- Brings 48 V into a robot joint; a second one beside it leads on to the next joint.
- Current: 15 A continuous, 21 A for moments.
- Datum: top of the circuit board, z = 0. The board is 1.6 mm thick, with two 1.8 mm holes 5 mm apart.
- Cover: outer face at z 5.4, with a 13 × 13 mm window for both plugs, whose centres are 5.4 mm apart.
- Harness connector: its nose fills 9.2 × 4.2 mm and goes in 6.5 mm. Its minus end is rounded to 1.8 mm, its plus end to 1.0 mm. It takes 2 mm pins, 5 mm apart.
- It is plugged by hand and must not go in reversed.
- Each year: 2,000.

The pins need an insulating shroud that guides the harness connector and survives soldering and rough hands. I mould it in PA6 round two brass pins. This is a common connector pattern, so the tool exists already.

The shroud is 10.2 × 5.2 mm with 0.5 mm walls, so two stand side by side with 0.2 mm between them. Its outside corners are 2.3 mm at the minus end and 1.5 mm at the plus end. The cavity follows them, and a reversed connector jams with its sharper end against the rounder corners.

At 10.7 mm high it stands 5.3 mm out of the cover, where fingers reach the joint. The cavity is 6.5 mm deep and leaves a solid base of 4.2 mm to hold the pins.

The pins end 1.2 mm below the rim, out of casual touch, with rounded tips. At 2 mm they carry 15 / 3.14 = 4.8 A/mm². Tails of 1.7 mm pass the board and stand out 1.4 mm for solder; they carry the most, 15 / 2.27 = 6.6 A/mm².

The part in FreeCAD (millimetres):

```python
"""Power plug. XT30UPB-M: a shroud, rounder at its minus end, round two pins."""

import FreeCAD as App
import Part
from FreeCAD import Vector

XT30_SIZE, XT30_PITCH, XT30_HOLE = (10.2, 5.2, 10.7), 5, 1.8  # AMASS XT30UPB-M

length, width, height = XT30_SIZE


def shroud(inset, bottom):
    """The shroud's outline, drawn in by inset, from bottom up to its rim."""
    x, y = length / 2 - inset, width / 2 - inset
    body = Part.makeBox(2 * x, 2 * y, height - bottom, Vector(-x, -y, bottom))
    for end, radius in ((1, 2.3), (-1, 1.5)):
        corners = [
            e for e in body.Edges
            if end * e.CenterOfMass.x > x - 0.01 and abs(e.CenterOfMass.y) > y - 0.01
        ]
        body = body.makeFillet(radius - inset, corners)
    return body


plug = shroud(0, 0).cut(shroud(0.5, height - 6.5))

pins = []
for end in (1, -1):
    x = end * XT30_PITCH / 2
    pin = Part.makeCylinder(1, height - 1.2, Vector(x, 0, 0))
    tip = [e for e in pin.Edges if e.CenterOfMass.z > height - 1.3]
    pins.append(pin.makeFillet(0.7, tip))
    pins.append(Part.makeCylinder(XT30_HOLE / 2 - 0.05, 6, Vector(x, 0, -3)))

result = plug.multiFuse(pins).removeSplitter()
Part.show(result)
```
